Door links move under the front of a steel deck, just above an open slot where a hand can reach in. Please design the guard that closes them off.

Measure down from the deck's underside, and forward (y) from the robot's middle.

- Links and their screws reach 18.5 mm down and lie ahead of y 75.
- Door leaves swing out over the guard; their lower edges are 17 mm down.
- Four posts, 20 mm long with M4 threads, hang at (±20, 86) and (±170, 125).
- Two 16 mm pillars stand at (±178, 60).
- Two M6 screw heads, 10.5 mm across, reach 3.3 mm down at (±155, 70).
- The scanner's top is 29 mm down, and its beam is 41 mm down.
- The body's outside at this height is an oval, 456 wide and 524 long.

It carries only its own weight and a hand's touch. Quantity: 800 a year.

There are 10.5 mm between the lowest screws and the scanner, so the guard has to be thin and flat. I use 2 mm sheet with its top face 20 mm under the deck. That clears the leaves by 3 mm and the lowest screws by 1.5 mm, and leaves 7 mm over the scanner.

Its front follows the body's oval, 6 mm inside it, so no edge sticks out. At the rear, a flange 430 mm wide rises 18 mm from the plate's underside and ends 4 mm below the deck, which closes the way in from behind. That leaves 0.7 mm under the two M6 screw heads, so the flange can't be taller. It stands at y 71, 3 mm ahead of the pillars, and stiffens the long edge.

The sheet is 5052 aluminium, laser-cut, folded and powder-coated. It carries almost nothing, and steel would weigh nearly three times as much. Four 4.5 mm holes meet the posts.

CAD program (OpenSCAD, mm):

```openscad
// Finger guard. It shuts the lower door gear off from the lidar's slot. The top of its plate lies on z = 0.

$fn = 96;

FULLNESS = 2.7;  // exponent of the oval plan
TOWER = [228, 262];  // half width and depth at the guard
WALL = 3;
CLEAR = 4.5;
LIGHT_SHEET = 2;
GUARD_REAR = 71;
GUARD_POSTS = [[20, 86], [170, 125]];
GUARD_FLANGE = [430, 18];
SIDES = [1, -1];
eps = 0.1;

edge = GUARD_REAR + 3 * LIGHT_SHEET;
rim = oval_points(TOWER, 2 * WALL, 24);

function oval_points(size, inset, count) = [
    for (k = [0 : count])
        let (
            c = sin(360 * k / count),
            s = cos(360 * k / count),
            r = pow(pow(abs(c), FULLNESS) + pow(abs(s), FULLNESS), -1 / FULLNESS)
        )
        [-(size[0] - inset) * r * c, (size[1] - inset) * r * s]
];

// Centre of the circle through three points.
function centre(a, b, c) =
    let (p = b - a, q = c - a)
    a + [q[1] * (p * p) - p[1] * (q * q), p[0] * (q * q) - q[0] * (p * p)] / (2 * cross(p, q));

// Counterclockwise arc from a through b to c, without its last point.
function three_point_arc(a, b, c, steps = 32) =
    let (
        m = centre(a, b, c),
        r = norm(a - m),
        start = atan2(a[1] - m[1], a[0] - m[0]),
        turn = atan2(c[1] - m[1], c[0] - m[0]) - start,
        sweep = turn < 0 ? turn + 360 : turn
    )
    [for (i = [0 : steps - 1]) i == 0 ? a : m + r * [cos(start + sweep * i / steps), sin(start + sweep * i / steps)]];

module plate() {
    translate([0, 0, -LIGHT_SHEET])
        linear_extrude(LIGHT_SHEET)
            intersection() {
                polygon([
                    for (k = [0 : 2 : 22])
                        each three_point_arc(rim[k], rim[k + 1], rim[k + 2])
                ]);
                translate([-300, edge])
                    square([600, 300 - edge]);
            }
}

// A flange bent up at a radius of one thickness. Its outer faces meet at the origin; the tip's corners have radius r.
module fold(width, height, t, neck = 10, r = 5) {
    reach = neck + 2 * t;
    intersection() {
        rotate([90, 0, -90])
            linear_extrude(width + 2 * eps, center = true)
                polygon([
                    [-reach, 0],
                    for (i = [0 : 24]) let (a = -90 + 90 * i / 24)
                        [-2 * t + 2 * t * cos(a), 2 * t + 2 * t * sin(a)],
                    [0, height],
                    [-t, height],
                    for (i = [0 : 24]) let (a = -90 * i / 24)
                        [-2 * t + t * cos(a), 2 * t + t * sin(a)],
                    [-reach, t]
                ]);
        rotate([90, 0, 0])
            linear_extrude(2 * (reach + eps), center = true)
                hull() {
                    for (s = SIDES)
                        translate([s * (width / 2 - r), height - r])
                            circle(r);
                    translate([-width / 2, -eps])
                        square([width, eps]);
                }
    }
}

difference() {
    union() {
        plate();
        translate([0, GUARD_REAR, -LIGHT_SHEET])
            fold(GUARD_FLANGE[0], GUARD_FLANGE[1], LIGHT_SHEET, neck = 4);
    }
    for (p = GUARD_POSTS, s = SIDES)
        translate([s * p[0], p[1], 0])
            cylinder(d = CLEAR, h = 12, center = true);
}
```
